Two small energy chains roll in a loop beside a gantry slide, and a guard that moves with the slide must keep them from straying in between its beams and guide blocks. Take the first beam's centre line and the top of the slide plate as datum: the two beams, 80 mm wide and 40 high, end flush with each other, with their centres 502 mm apart. At these ends their tops are milled down to 36 mm for the guide blocks, which reach within 1 mm of the end faces. The chains pass 6 mm in front of these end faces, rise from a trough, 32 mm below the plate's top, to 80 mm above it, and at the end of travel their loop reaches 641 mm from the first beam's centre. A fixed cross beam passes overhead at 100 mm. The guard only feels the chains brush along it, and 40 are made a year.

There are 6 mm between the beams' ends and the chains, and nothing but light rubbing to resist. A flat 4 mm sheet of S355, welded straight to the two end faces, leaves 2 mm for the chains. The welds run down the beams' sides, behind the sheet: a bead along their tops would lie under the guide blocks. A folded or ribbed guard would not fit in that gap.

The sheet is 660 mm long. It starts 16 mm before the first beam's centre, so 56 mm of that beam's end backs it, and runs to 644 mm, just past the farthest point of the loop. At 76 mm high it covers all but the top 4 mm of the chains' rise above the plate and stays 24 mm below the cross beam.

It is laser cut with 2 mm corners, and its edges are broken so that they don't scrape the chain links. It needs no holes.

The part in FreeCAD (millimetres):

```python
"""Loop wall, drawn flat: x runs along it and y up.

The first beam's centre line is at x = -72 and the slide plate's top at y = 22. The face at z = 0 lies on the beams' ends.
"""

import FreeCAD as App
import Part
from FreeCAD import Vector

STOCK = 3
SLIDE_THICKNESS = 25
SLIDE_TOP = SLIDE_THICKNESS - STOCK
LOOP_WALL, LOOP_WALL_THICKNESS = (-88, 572, SLIDE_TOP, 98), 4

x0, x1, y0, y1 = LOOP_WALL
thickness = LOOP_WALL_THICKNESS

piece = Part.makeBox(x1 - x0, y1 - y0, thickness, Vector(x0, y0, 0))
upright = [e for e in piece.Edges if e.BoundBox.ZLength > thickness / 2]
piece = piece.makeFillet(2, upright)

result = piece
Part.show(result)
```
